A drone's motor controller sits in an open-bottomed housing, which needs a cover that also lies between housing and motor. Origin: the rotor's axis; x along the arm, outboard.

- Housing face: x = -82.5 to 45.5, y = ±28, corners of 6 mm radius. A rubber seal runs round its opening, inside all the screws and dowels.
- Motor: four M4 screws on a 64 mm circle, at 45° to x, pass through and clamp the cover against a flat foot.
- Cover screws: M3 at x = -77 and 40, y = ±22.5.
- Dowels: 3 mm, at x = 0, y = ±24; they place the cover.
- Phase contacts: three snap-in rubber grommets with 9 mm necks, at x = -41.5, y = 0 and ±12.4. Their groove will be made to the cover's thickness.
- Hosed down, sprayed with farm chemicals. 30,000 a year.

Housing and motor are both flat where they meet this cover, so it can be plain sheet. A compound die pierces and blanks it in one stroke, which keeps the holes true to the outline. 5052-H32 aluminium, anodised, stands the spraying.

I choose 1.5 mm. It adds little height between motor and arm, and still gives the rubber grommets a proper edge to sit on. Between their 9 mm holes 3.4 mm of metal remains.

The outline matches the housing's, so the seal is covered all round. The dowel holes are 3.2 mm, a closer fit than the screw holes, because the dowels place it. The M4 holes are 4.5 mm and the M3 holes 3.4 mm, so the dowels place the cover along and across. They don't quite set its angle: their 0.1 mm of play a side, 24 mm from the centre, lets it turn by 0.33 mm at the M3 screws at x = -77, and these have only 0.2 mm a side, so they stop it first. That does no harm, as the rubber grommets give; the cover is turned by hand until those screws start. Tumbling takes off the burrs that would cut the seal or the grommets.

The part in CadQuery (millimetres):

```python
"""Lid."""

import math
import cadquery as cq

MOTOR_CIRCLE_R = 32
MOTOR_SCREW_XY = MOTOR_CIRCLE_R * math.cos(math.radians(45))
MOTOR_SCREWS = [(sx * MOTOR_SCREW_XY, sy * MOTOR_SCREW_XY) for sx in (-1, 1) for sy in (-1, 1)]
DOWEL_Y = 24
DOWEL_R = 1.5
DOWELS = [(0, -DOWEL_Y), (0, DOWEL_Y)]
LID_T = 1.5
HOUSING_X = (-82.5, 45.5)
HOUSING_Y = 28
HOUSING_CORNER = 6
POCKET_X = (-77, 40)
POCKET_Y = 22.5
LID_SCREWS = [(x, y) for x in POCKET_X for y in (-POCKET_Y, POCKET_Y)]
BRIDGE_X = -41.5
BRIDGE_Y = (-12.4, 0, 12.4)
PHASE_HOLES = [(BRIDGE_X, y) for y in BRIDGE_Y]
PHASE_HOLE_R = 4.5
CLEARANCE = {2.2: 1.25, 2.5: 1.45, 3: 1.7, 4: 2.25, 5: 2.75}  # radius of the hole for each screw

LID_HOLES = [(MOTOR_SCREWS, CLEARANCE[4]), (LID_SCREWS, CLEARANCE[3]), (DOWELS, DOWEL_R + 0.1), (PHASE_HOLES, PHASE_HOLE_R)]

lid = (
    cq.Workplane("XY", origin=(sum(HOUSING_X) / 2, 0, 0))
    .box(HOUSING_X[1] - HOUSING_X[0], 2 * HOUSING_Y, LID_T, centered=(True, True, False))
    .edges("|Z")
    .fillet(HOUSING_CORNER)
)
for places, radius in LID_HOLES:
    lid = lid.cut(cq.Workplane("XY").pushPoints(places).circle(radius).extrude(LID_T))

result = lid
```
